Needed: 800 a year of a hold-down that keeps a robot's battery from lifting or shifting sideways, yet stays in place while the battery slides out lengthwise. Measure from the floor plate's top, on the battery's centre line.
- The battery is 136 mm wide and weighs 5 kg. Its top is 107 mm up.
- It slides in and out by hand, so it needs a small clearance all round.
- A steel bridge passes over it with its underside 112 mm up.
- The floor plate has M5 threads at 84 mm on either side.
- Beyond 125 mm on either side stand frame posts.
- Braking and turning reach 1.5 m/s², and floor steps of 3 mm give short jolts.

Only 5 mm lies between battery and bridge, and it must hold the clearance, the part and some air. That rules out a buckle or a clamp screw on top. A fixed hoop of 2 mm sheet fits: 0.5 mm of play above the battery, 2 mm of steel, and 2.5 mm left under the bridge.

It is a 30 mm wide strip of mild steel, laser-cut, bent four times and zinc-plated. The legs also stand 0.5 mm off the battery's sides, so it guides the battery as it slides. The feet turn outward to 93 mm and have 5.5 mm holes at 84, where a driver can reach the screws beside the legs. The feet are bent first, then the legs.

Sideways the battery pushes with 5 x 1.5 = 7.5 N. Shared by two legs 108 mm high, that is 405 N·mm at each foot, or 20 MPa.

The part in CadQuery (millimetres):

```python
"""Battery strap. It stays on the frame; the battery slides through it."""

import cadquery as cq

FLOOR_Z = 15
FLOOR_T = 15
DECK_Z = FLOOR_Z + FLOOR_T
BATTERY_Z = 47
BATTERY_SIZE = (136, 184, 90)
STRAP_W = 30
STRAP_T = 2
STRAP_SCREW_X = 84
STRAP_PLAY = 0.5
STRAP_RISE = BATTERY_Z + BATTERY_SIZE[2] + STRAP_PLAY - DECK_Z
CLEAR = {3: 3.4, 4: 4.5, 5: 5.5, 6: 6.6, 8: 9}


def inside_bend(e):
    c = e.Center()
    return abs(c.x) < toe - 1 and STRAP_T / 2 < c.z < top + STRAP_T / 2


def outside_bend(e):
    c = e.Center()
    return abs(c.x) < toe - 1 and not STRAP_T / 2 < c.z < top + STRAP_T / 2


half, top, toe = BATTERY_SIZE[0] / 2 + STRAP_PLAY, STRAP_RISE, STRAP_SCREW_X + 9
near = [(-toe, 0), (-half, 0), (-half, top), (half, top), (half, 0), (toe, 0)]
far = [
    (-toe, STRAP_T),
    (-half - STRAP_T, STRAP_T),
    (-half - STRAP_T, top + STRAP_T),
    (half + STRAP_T, top + STRAP_T),
    (half + STRAP_T, STRAP_T),
    (toe, STRAP_T),
]

strap = (
    cq.Workplane("XZ", origin=(0, STRAP_W / 2, 0))
    .polyline(near + far[::-1])
    .close()
    .extrude(STRAP_W)
)

# Sheet bends, with an inside radius of one thickness
strap = strap.edges("|Y").filter(inside_bend).fillet(STRAP_T)
strap = strap.edges("|Y").filter(outside_bend).fillet(2 * STRAP_T)

result = (
    strap.copyWorkplane(cq.Workplane("XY", origin=(0, 0, STRAP_T)))
    .pushPoints([(-STRAP_SCREW_X, 0), (STRAP_SCREW_X, 0)])
    .hole(CLEAR[5])
)
```
